Design the screw closure that clamps a loose plug onto the neck of a 50 ml laboratory bottle. Measured from the neck's rim, the plug's flange is 23.6 mm across and its top stands 0.8 mm up. The neck's round right-hand thread is 25.3 mm across, 0.85 mm deep, with 2.5 mm pitch, and runs from 1.1 to 8.7 mm down. A 27.6 mm ring starts 8.7 mm down and must not be touched. Two opposite lugs have eyes 14.8 mm off the axis and 10.2 mm down, for a customer's 1 mm sealing wire that must also hold the closure. A wet glove may apply 2 N m, which becomes about 390 N on the flange. Bottles stand in rows 34 mm apart at the closest. It is frozen to -50 °C and wiped with ethanol or bleach; 500,000 a year.

All the force must reach the flange, so the flat ceiling sits 8.6 mm above the mouth. When it lands, the skirt is still 0.9 mm short of the ring, with two and a half turns engaged.

PP is chosen for its strength: I estimate about 32 MPa at the 0.6 mm fillet beneath the 1.2 mm top, against a yield of about 33. That margin needs a test, and a frozen cap must not be knocked.

For the wet glove, the top is a star of 16 lobes, 32.5 mm across, which stays inside the 34 mm row spacing. Two opposite lobes have 1.2 mm wire holes, clear of the skirt and in line with the mould's pull.

The cap is injection moulded. Forcing it off a solid core would stretch the thread's crests by about 7%, so the core unscrews. Eight ribs, 0.2 mm proud of the 28.2 mm skirt, stop the cap turning with it.

The part in CadQuery (millimetres):

```python
"""Cap. Moulded PP: it clamps the plug's flange before its skirt reaches the ring.

The origin is in the cap's mouth, 7.8 below the neck's rim when closed; Z points up to the star.
"""

import math
import cadquery as cq

EYE_D = 1.2
THREAD_D = 25.5
LEAD_IN = 0.5  # at the cap's mouth
CAP_H, SKIRT_D, TOP_T, CAP_DRAFT = 9.8, 28.2, 1.2, 0.5
STAR_D, DISC_D, CAP_R = 32.5, 29.2, 0.3
LOBES, LOBE_W, LOBE_R = 16, 2.8, 0.8
RIBS, RIB_W, RIB_H = 8, 0.8, 0.2
CEILING_R = 0.6
CEILING_Z = CAP_H - TOP_T

under_star = cq.Workplane("XY", origin=(0, 0, CEILING_Z))

# Star
lobes = (
    under_star.polarArray(STAR_D / 2 - LOBE_W, 0, 360, LOBES)
    .rect(2 * LOBE_W, LOBE_W)
    .extrude(TOP_T)
    .edges("|Z")
    .fillet(LOBE_R)
)
star = (
    under_star.circle(DISC_D / 2)
    .extrude(TOP_T)
    .union(lobes)
    .edges("|Z")
    .filter(lambda edge: math.hypot(edge.Center().x, edge.Center().y) < DISC_D / 2 + 0.01)
    .fillet(CAP_R)
    .faces(">Z")
    .edges()
    .fillet(CAP_R)
)

# Skirt, threaded inside; the flat ceiling presses on the plug's flange
bore, hem = THREAD_D / 2, SKIRT_D / 2 - CEILING_Z * math.tan(math.radians(CAP_DRAFT))
skirt = (
    cq.Workplane("XZ")
    .polyline([(bore + LEAD_IN, 0), (hem, 0), (SKIRT_D / 2, CEILING_Z), (bore, CEILING_Z), (bore, LEAD_IN)])
    .close()
    .revolve(360, (0, 0), (0, 1))
    .faces("<Z")
    .edges(cq.selectors.RadiusNthSelector(-1))
    .fillet(CAP_R)
)
cap = (
    star.union(skirt)
    .edges("%CIRCLE")
    .filter(lambda edge: abs(edge.radius() - SKIRT_D / 2) < 0.001)
    .fillet(CAP_R)
    .edges("%CIRCLE")
    .filter(lambda edge: abs(edge.radius() - bore) < 0.001 and edge.Center().z > CEILING_Z - 0.01)
    .fillet(CEILING_R)
)

# Ribs, under every second lobe
ribs = (
    under_star.workplane(invert=True)
    .polarArray(SKIRT_D / 2 + RIB_H - RIB_W / 2, 360 / LOBES, 360, RIBS)
    .circle(RIB_W / 2)
    .extrude(CEILING_Z - CAP_R, taper=CAP_DRAFT)
)

# Eyes for the sealing wire in two opposite lobes, clear of the skirt
eyes = (
    cq.Workplane("XY")
    .polarArray(STAR_D / 2 - EYE_D, 0, 360, 2)
    .circle(EYE_D / 2)
    .extrude(CAP_H)
)

result = cap.union(ribs).cut(eyes)
```
